Coolant must be kept out where a plastic electrical socket is screwed to a motor's aluminium housing by two M2.5 screws. From the socket's centre, the housing offers a shallow flat 19 by 34.6 mm with 5 mm corner radii and a window 11.5 mm square with 2.5 mm radii; the socket's base is 18 by 33.6 mm, apart from a bulge on one long side, with an 11 mm square spigot and four feet, 4.4 mm across, at ±4, ±11.6 mm, that hold it 1 mm off the housing. The joint should reach IP65, and 30,000 seals are needed a year.

Two small screws in a plastic base can't squeeze a hard seal evenly over 34 mm. Closed-cell nitrile foam needs little force: over about 420 mm² at some 0.1 MPa it is 42 N, and solid rubber squeezed as far would take more than ten times that.

The sheet is 1.5 mm thick. The feet stop the socket at 1 mm, so the foam is always squeezed by a third however hard the screws are driven.

The outline is 18.6 by 34 mm, slightly larger than the socket's base without its bulge, and 0.2 to 0.3 mm inside the edge of the flat. The window matches the housing's, and four 4.5 mm holes let the feet through. About 3 mm of foam remains between each hole and the outer edge, and 3.6 mm between the holes and the window, so water has no short way in. A flat shape like this is cut from sheet on a steel-rule die.

The model, in CadQuery:

```python
"""Brake socket gasket."""

import cadquery as cq

SOCKET_R = 5
FIXING_X = 4
FIXING_Y = 11.6
BRAKE_GASKET_W = 18.6
BRAKE_GASKET_L = 34
FOOT_D = 4.4
WINDOW = 11.5
WINDOW_R = 2.5
BRAKE_GASKET_T = 1.5


def corners(x, y):
    return [(x, y), (-x, y), (-x, -y), (x, -y)]


SOCKET_FEET = corners(FIXING_X, FIXING_Y)
width = BRAKE_GASKET_W
length = BRAKE_GASKET_L
thickness = BRAKE_GASKET_T

window = cq.Workplane("XY").box(WINDOW, WINDOW, thickness).edges("|Z").fillet(WINDOW_R)
feet = (
    cq.Workplane("XY")
    .pushPoints(SOCKET_FEET)
    .circle(FOOT_D / 2 + 0.05)
    .extrude(thickness, both=True)
)

gasket = (
    cq.Workplane("XY")
    .box(width, length, thickness)
    .edges("|Z")
    .fillet(SOCKET_R)
    .cut(window)
    .cut(feet)
)

result = gasket
```
